- Rear half of a drone's camera housing; the user tilts it by hand from level to 90° down, and it must stay put.
- Datum: tilt axis along x, lens along +z, y up; mm.
- Front half: 18.4 × 11.4, corner radius 3, joint at z 3.3. Its bosses, 3.2 wide, end at z 1.5 at x ±6.5 and take 1.4 screws from behind.
- Lens module: 8 × 8, z −0.5 to 3.0, seated forward. It must stand within 1° of the tilt axis. A 5 × 5 × 1 foam pad sits behind it.
- Ribbon: 12.5 wide, leaves backward at y 2.8.
- Fork: 18.8 wide inside. Round seats of radius 2.3 beyond it, to x ±12.1, take O-rings of 3 bore and 1 cord.
- A wall stands 5.8 behind the axis.
- Moulds without side cores; 200,000 a year.

With a wall only 5.8 mm behind the axis, a square back would strike it as the camera tilts. The back is therefore a barrel of 5.5 mm radius. Looking straight down, the flat underside comes up to the wall and ends the travel.

Two 3 mm pins carry the O-rings. The seats leave 0.8 mm for the 1 mm cord, so the rings are squeezed by 20 % and their friction holds the angle. ABS is moulded with the parting plane through the pins, which needs no side cores.

Two cheeks, 7 mm long, flank the lens module with 0.04 mm a side. It can twist by 0.08 / 7, or 0.65°. Ribs squeeze the foam pad by 0.3 mm and press the module forward onto its seat.

Posts round the two screws meet the front half's bosses, and a slot 13 mm wide lets the ribbon out.

The model, in build123d:

```python
"""Camera back."""

import functools
import math
from build123d import *

WALL = 0.9
DRAFT = 1.0
CORE_DRAFT = 0.6
CLEAR_D = 1.6
SINK_D = 3.0
POST_D = 5.0
CAMERA_W = 18.4
CAMERA_H = 11.4
CAMERA_CORNER = 3.0
CAMERA_SPLIT = 3.3
BARREL_R, PIN_D, PIN_END = 5.5, 3.0, 11.8
CAMERA_SCREW_X, CAMERA_BOSS_Z, CAMERA_SEAT_Z = 6.5, 1.5, 0.5
SENSOR_W, SENSOR_BACK, SENSOR_FRONT, RIBBON_W, RIBBON_UP = 8.0, -0.5, 3.0, 12.5, 2.8  # the ribbon ends in 24 ways at 0.5 pitch
SENSOR_PLAY, CHEEK_W = 0.04, 7.0  # two cheeks flank the module's square body and keep the horizon within 0.7 degrees
LENS_PAD_T = 1.0
LENS_SQUEEZE = 0.3


def pair(*spots):
    """Each spot and its mirror image across the craft's middle."""
    return [(side * x, y) for x, y in spots for side in (1, -1)]


def outline(corners, inset=0.0):
    """A sketch through corners (x, y, radius), anticlockwise, drawn in by inset."""
    points, bends = [Vector(x, y) for x, y, _ in corners], []
    for k, (here, (_, _, r)) in enumerate(zip(points, corners)):
        come, go = (here - points[k - 1]).normalized(), (points[(k + 1) % len(points)] - here).normalized()
        turn = math.atan2(come.cross(go).Z, come.dot(go))
        left = Vector(0, 0, 1).cross(come + go).normalized()
        tip = here + left * (inset / math.cos(turn / 2))
        r = r and max(r - math.copysign(1, turn) * inset, 0.4)
        run, sag = r * math.tan(abs(turn) / 2), math.copysign(r / math.cos(turn / 2) - r, turn)
        bends.append((tip - come * run, tip + left * sag, tip + go * run, r))
    with BuildSketch(mode=Mode.PRIVATE) as sketch:
        with BuildLine():
            for k, (start, middle, end, r) in enumerate(bends):
                Line(bends[k - 1][2], start)
                if r:
                    ThreePointArc(start, middle, end)
        make_face()
    return sketch.sketch


def disc(d, *spots):
    with BuildSketch(mode=Mode.PRIVATE) as sketch:
        with Locations(*(spots or [(0, 0)])):
            Circle(d / 2)
    return sketch.sketch


def panel(x0, x1, y0, y1, r=0.0):
    (x0, x1), (y0, y1) = sorted((x0, x1)), sorted((y0, y1))
    return outline([(x0, y0, r), (x1, y0, r), (x1, y1, r), (x0, y1, r)])


def patch(w, l, x=0.0, y=0.0, r=0.0):
    return panel(x - w / 2, x + w / 2, y - l / 2, y + l / 2, r)


def prism(sketch, z0, z1, draft=DRAFT, mode=Mode.ADD):
    """The sketch, laid at height z0 and extruded to z1, its sides leaning in by draft."""
    faces = [Pos(0, 0, z0) * (f if (f.normal_at().Z > 0) == (z1 > z0) else -f) for f in sketch.faces()]
    return extrude(faces, abs(z1 - z0), taper=draft, mode=mode)


def hollow(sketch, z0, z1, draft=DRAFT):
    return prism(sketch, z0, z1, draft, Mode.SUBTRACT)


def lean(height, draft):
    return height * math.tan(math.radians(draft))


def camera_outline(inset=0.0):
    return patch(CAMERA_W - 2 * inset, CAMERA_H - 2 * inset, r=CAMERA_CORNER - inset)


@functools.cache
def camera_barrel(inset=0.0):
    """The round back of the camera, or with inset the room in it."""
    with BuildPart(mode=Mode.PRIVATE) as barrel:
        prism(camera_outline(inset), 0, -BARREL_R - 1)
        with Locations((0, 0, 0.1)):
            Cylinder(BARREL_R - inset, 2 * CAMERA_W, rotation=(0, 90, 0), mode=Mode.INTERSECT)
    return barrel.part


@functools.cache
def camera_recesses():
    with BuildPart(mode=Mode.PRIVATE) as recesses:
        prism(disc(SINK_D + 0.1, *pair((CAMERA_SCREW_X, 0))), -BARREL_R, CAMERA_SEAT_Z)
        prism(patch(RIBBON_W + 0.5, 1.1, 0, RIBBON_UP), -BARREL_R, -1.5)
    return recesses.part


with BuildPart(mode=Mode.PRIVATE) as inside:
    prism(disc(POST_D + 0.05, *pair((CAMERA_SCREW_X, 0))), -BARREL_R, CAMERA_BOSS_Z, CORE_DRAFT)
    for side in (1, -1):  # the cheeks that clock the lens module, each with a lead-in
        near = SENSOR_W / 2 + SENSOR_PLAY - lean(BARREL_R, CORE_DRAFT)
        prism(panel(-CHEEK_W / 2, CHEEK_W / 2, side * near, side * CAMERA_H), -BARREL_R, CAMERA_BOSS_Z, CORE_DRAFT)
        prism(panel(0.1 - CHEEK_W / 2, CHEEK_W / 2 - 0.1, side * (near + 0.1), side * CAMERA_H), CAMERA_BOSS_Z, SENSOR_FRONT - 0.2, 20)
    for y in (1.4, -1.4):  # ribs that press the foam pad on the lens module
        prism(patch(2 * CAMERA_SCREW_X, 1.1, 0, y), -BARREL_R, SENSOR_BACK - LENS_PAD_T + LENS_SQUEEZE, CORE_DRAFT)
    with BuildPart(mode=Mode.INTERSECT):
        add(camera_barrel(WALL / 2))
        prism(camera_outline(WALL / 2), 0, CAMERA_SPLIT)
with BuildPart() as back:
    prism(camera_outline(), 0, CAMERA_SPLIT)
    add(camera_barrel())
    hollow(camera_outline(WALL + 0.15), CAMERA_SPLIT, 0, CORE_DRAFT)
    add(camera_barrel(WALL + 0.2), mode=Mode.SUBTRACT)
    add(inside.part)
    for side in (1, -1):
        with Locations((side * (PIN_END + CAMERA_W / 2 - 0.5) / 2, 0, 0)):
            Cylinder(PIN_D / 2, PIN_END - CAMERA_W / 2 + 0.5, rotation=(0, 90, 0))
    add(camera_recesses(), mode=Mode.SUBTRACT)
    hollow(disc(CLEAR_D, *pair((CAMERA_SCREW_X, 0))), CAMERA_SEAT_Z, CAMERA_BOSS_Z, 0)

result = back.part
```
